Each slot of a generator's laminated steel core needs insulation between the copper and the iron.

The slot is 112 mm long and 21.9 mm deep behind the tooth tips. It is 4.6 mm wide at the tips, widens steadily, and ends in a round bottom of 3.9 mm radius. Eleven turns of enamelled wire are pushed in from the open side, and a 1 mm thick strip then closes the slot just behind the tips. Copper fills nearly half of the room, so every tenth of a millimetre counts.

The machine gives about 100 V at runaway and is tested at 1,500 V. The copper may reach 155 °C, and the wound core is varnished. With 36 slots in each of 1,500 machines, we use 54,000 a year.

Heat and tight space point to aramid paper: it withstands 155 °C, takes up varnish and folds without cracking. A strip is cut and folded into a U that follows the slot's walls and round bottom.

I use 0.25 mm. The two layers take 0.5 mm from a slot that is only 4.6 mm wide at its narrow end, and the paper still has to survive wire being pushed past it.

The length is 118 mm, so the liner stands 3 mm out of the core at each end. The wire bends toward the next slot there, and the sharp edge of the end sheet is the likeliest place for a short. The projection also gives 3 mm of surface path between copper and iron.

The legs run up to the tooth tips and lap the edges of the closing strip, so no copper can reach a tooth beside it.

CAD program (build123d, mm):

```python
"""Slot liner."""

from math import cos, radians, sin, tan
from build123d import *

SLOTS = 36
STATOR_BORE = 106
CORE_L = 112
TOOTH_W = 4.8
TOOTH_TIP = 1
SLOT_END_R = 72
LINER_T = 0.25
CUFF = 3
WEDGE_R = STATOR_BORE / 2 + TOOTH_TIP
LINER_L = CORE_L + 2 * CUFF
HALF_PITCH = radians(180 / SLOTS)
SLOT_ROUND = SLOT_END_R * sin(HALF_PITCH) - TOOTH_W / 2


def slot_section(start, inset=0):
    """A round-bottomed slot between parallel teeth, along x from start."""
    half = start * tan(HALF_PITCH) - (TOOTH_W / 2 + inset) / cos(HALF_PITCH)
    r = SLOT_ROUND - inset
    x, y = SLOT_END_R - r * sin(HALF_PITCH), r * cos(HALF_PITCH)
    with BuildSketch() as slot:
        with BuildLine():
            Polyline((x, y), (start, half), (start, -half), (x, -y))
            ThreePointArc((x, -y), (SLOT_END_R + r, 0), (x, y))
        make_face()
    return slot.sketch


with BuildPart() as liner:
    with BuildSketch():
        add(slot_section(WEDGE_R))  # its legs lap the wedge's edges
        add(slot_section(STATOR_BORE / 2, LINER_T), mode=Mode.SUBTRACT)
    extrude(amount=LINER_L)

result = liner.part
```
